- Job: fixed to the tail of a spray gun's paint needle, it lets the air-valve stem draw the needle back and takes the closing spring's thrust.
- Datum: the collar's front face, needle shut. Distances run rearwards.
- Needle: stainless, tail 3.015 mm in diameter and 10 mm long, starting at the datum.
- Stem: a tube with an end face of 3.4 to 5.45 mm diameter; it pushes on the datum face.
- Spring: 5.7 mm inside, 7.5 mm outside, 26.5 mm free, 1.8 N/mm. Its far seat is at 20.5 mm. It must press with at least 14 N when shut.
- A fixed stop, 4.6 mm across, has its face at 17.5 mm. The needle must meet it after 3.5 mm of lift.
- Needle and collar are withdrawn rearwards through a 9.1 mm bore.
- Worst push from the stem: 270 N. Thinner may reach it.
- 8,000 a year.

The lift fixes the length: the stop is at 17.5 mm and the needle moves 3.5 mm, so the collar is 14 mm long. I turn it from brass C360, which cuts cleanly at this size.

The needle goes into a blind 3 mm hole, 10 mm deep. The 0.015 mm of interference holds it, and pressing it home on the floor sets its position and carries the spring's thrust directly. Four millimetres of solid brass remain behind the hole to meet the stop.

A flange 8 mm across and 2 mm thick takes the stem in front and the spring behind. It leaves the spring 18.5 mm, so it presses with 8 × 1.8 = 14.4 N. It also passes the 9.1 mm bore. Behind it the body is 5.4 mm across, which guides the spring with 0.3 mm to spare. The rear end is chamfered to 4.4 mm so the spring slips on.

The part in FreeCAD (millimetres):

```python
"""Needle collar. The needle is pressed home on the floor of its hole."""

import FreeCAD as App
import Part
from FreeCAD import Vector

AIR_LEAD = 1.5
NEEDLE_LIFT = 3.5
NEEDLE_D = 3
NEEDLE_GRIP = 10
STEM_BACK = 110.5
KNOB_X = 113.5
KNOB_FLOOR = 21
STOP_FLANGE = 2
STOP_PIN = 3
COLLAR_X, NEEDLE_FLANGE = STEM_BACK + AIR_LEAD, 2
STOP_X = KNOB_X + KNOB_FLOOR - STOP_FLANGE


def half(*corners):
    """The half section of a round piece from (diameter, z) corners."""
    points = [Vector(d / 2, 0, z) for d, z in corners]
    return Part.Face(Part.makePolygon(points + points[:1]))


end = STOP_X - STOP_PIN - NEEDLE_LIFT - COLLAR_X
collar = half(
    (NEEDLE_D, 0), (7.4, 0), (8, 0.3), (8, NEEDLE_FLANGE), (5.4, NEEDLE_FLANGE), (5.4, end - 0.5), (4.4, end), (0, end),
    (0, NEEDLE_GRIP), (NEEDLE_D, NEEDLE_GRIP),
).revolve(Vector(0, 0, 0), Vector(0, 0, 1), 360)

result = collar
Part.show(result)
```
